Your part is the inner half of a toy puppy's lower leg. It closes the leg over a roller and is also what strikes the belly when the leg swings in, with up to 0.45 N m about the pivot.

Take the pivot as datum, x outward, z up. The leg meets you on the plane x = 0 from z = -13 to the sole at -30.2; above that its thigh reaches to x = -1.5, with an edge that slopes by 30 degrees. At the seam the knee's radius is 6.3 mm and the paw's 9.6, and the skins must run on.

The roller is 13.6 mm across and 11.6 wide, centred at x = 0, z = -27, with a 4.8 mm bore. The leg's 4.2 mm axle post ends at x = -2.2 and has a hole for a 2 × 12 thread-forming screw, head 3.8 × 1.7 mm. The leg also has a 2.2 mm socket, 6 deep, at x = -1.5, z = -16.4. Four go into each toy: 800,000 a year.

One screw along the roller's axis can close the leg, but alone it would let the cover turn. A peg 2 mm across at the knee, 2.6 mm deep in the leg's socket, stops that.

The cover completes the axle with a 4.2 mm post that butts against the leg's. The screw passes through it, so tightening squeezes post on post and never the roller. Its head seats 5.3 mm behind that joint, so of its 12 mm, 6.7 are left to bite in the leg. The head lies in a 4.1 mm well, just below the paw's skin. A boss 6.3 mm across faces the roller's end with 0.25 mm of play.

It is injection moulded in ABS with a 1.3 mm wall. The shape is half a body of revolution, alike fore and aft, so one cover fits every leg. It parts along its seam, which hides the parting line. The sole is cut away for the roller.

The model, in FreeCAD:

```python
"""Leg cover."""

import math
import FreeCAD as App
import Part
from FreeCAD import Vector

DRAFT = 0.5
LEAD_IN = 0.3
CLEAR_D = 2.3
WELL_D = 4.3
WELL_OUT = 6.3
LEG = 27
LEG_WALL, THIGH_FACE, SOLE_Z, SEAM_TOP, SEAM_SLOPE = 1.3, -1.5, -30.2, -13, 30
KNEE = [(0, -10.6), (3.2, -10.9), (4.7, -11.8), (5.8, -13.3), (6.3, -15.3), (6.1, -17.2), (5.6, -18.5)]
PAW = [KNEE[-1], (7.6, -20.7), (9.1, -23.8), (9.6, -27), (9.3, SOLE_Z)]
PEG_Z = -16.4
PEG_D = 2
PEG_L = 2.6
COVER_GAP = 0.05
ROLLER_D, ROLLER_W, ROLLER_PLAY = 13.6, 11.6, 0.25
AXLE_D = 4.2
AXLE_JOINT = -2.2
LEG_SCREW_X = -7.5
X = Vector(1, 0, 0)
Y = Vector(0, 1, 0)
Z = Vector(0, 0, 1)


def post(at, way, d, length, draft=DRAFT):
    """A round boss or core pin, d across at its free end, that thickens along way."""
    return Part.makeCone(d / 2, d / 2 + length * math.tan(math.radians(draft)), length, at, way)


def rod(at, way, d, length):
    return Part.makeCylinder(d / 2, length, at, way)


def spigot(at, way, d, length, lead=LEAD_IN):
    """A post whose free end is chamfered."""
    return Part.makeCone(d / 2 - lead, d / 2, lead, at, way).fuse(post(at + way * lead, way, d, length - lead))


def inset(points, wall):
    """An outline of (radius, height), running downward, moved inward by wall."""
    moved = []
    for k, (r, z) in enumerate(points):
        (r0, z0), (r1, z1) = points[max(k - 1, 0)], points[min(k + 1, len(points) - 1)]
        run = math.hypot(r1 - r0, z1 - z0)
        moved.append((r + wall * (z1 - z0) / run, z - wall * (r1 - r0) / run) if r else (0, z - wall))
    return moved


def spline(points):
    """A smooth curve through points of (radius, height)."""
    curve = Part.BSplineCurve()
    curve.interpolate([Vector(0, r, z) for r, z in points])
    return curve.toShape()


def above(z, slope):
    """The space above a plane that crosses the z axis at z and falls toward +x by slope."""
    space = Part.makeBox(60, 60, 60, Vector(-30, -30, 0))
    space.Placement = App.Placement(Vector(0, 0, z), App.Rotation(Y, slope))
    return space


def limb(wall=0.0):
    """The inner half of a leg from the knee down; with wall, the room in it."""
    knee, paw = inset(KNEE, wall), inset(PAW, wall)
    knee[-1] = paw[0] = (KNEE[-1][0] - wall * 1.1, KNEE[-1][1] - wall * 0.3)
    paw[-1] = (paw[-1][0], SOLE_Z)
    rest = Part.makePolygon([Vector(0, r, z) for r, z in (paw[-1], (0, SOLE_Z), knee[0])])
    profile = Part.Face(Part.Wire([spline(knee), spline(paw)] + rest.Edges))
    half = profile.revolve(Vector(0, 0, 0), Z, 180)
    lean = DRAFT * 2
    return half.common(above(SOLE_Z + 0.02 + wall, lean))


def over_knee(grow=0.0):
    """The leg's share of what lies inward of its seam: the whole thigh, down to the step."""
    return Part.makeBox(3, 20, 30, Vector(THIGH_FACE - grow, -10, -20)).common(above(SEAM_TOP - grow, SEAM_SLOPE))


def roller_room():
    """The opening in the sole, about the roller's centre."""
    width = Part.makeBox(ROLLER_W + 2 * ROLLER_PLAY, 20, 20, Vector(-ROLLER_W / 2 - ROLLER_PLAY, -10, -10))
    return rod(Vector(0, 0, SOLE_Z + LEG - 1), Z, ROLLER_D + 0.2, LEG_WALL + 1.4).common(width)


cover = post(Vector(-ROLLER_W / 2 - ROLLER_PLAY, 0, -LEG), -X, WELL_OUT, 4)
cover = cover.fuse(post(Vector(THIGH_FACE - COVER_GAP, 0, PEG_Z), -X, PEG_D + 0.8, 8))
cover = cover.common(limb(LEG_WALL / 2))
cover = cover.fuse(limb().cut(limb(LEG_WALL)).cut(over_knee(COVER_GAP))).removeSplitter()
cover = cover.fuse(spigot(Vector(THIGH_FACE + PEG_L, 0, PEG_Z), -X, PEG_D - 0.04, PEG_L + COVER_GAP)).removeSplitter()
cover = cover.cut(roller_room().translated(Vector(0, 0, -LEG)))
# the rest of the axle, through which the screw passes
cover = cover.fuse(post(Vector(AXLE_JOINT, 0, -LEG), -X, AXLE_D, AXLE_JOINT - LEG_SCREW_X)).removeSplitter()
screw_seat = Vector(LEG_SCREW_X, 0, -LEG)
cover = cover.cut(post(screw_seat, X, CLEAR_D - 0.1, AXLE_JOINT - LEG_SCREW_X))
cover = cover.cut(post(screw_seat, -X, WELL_D - 0.2, 3))

result = cover.removeSplitter()
Part.show(result)
```
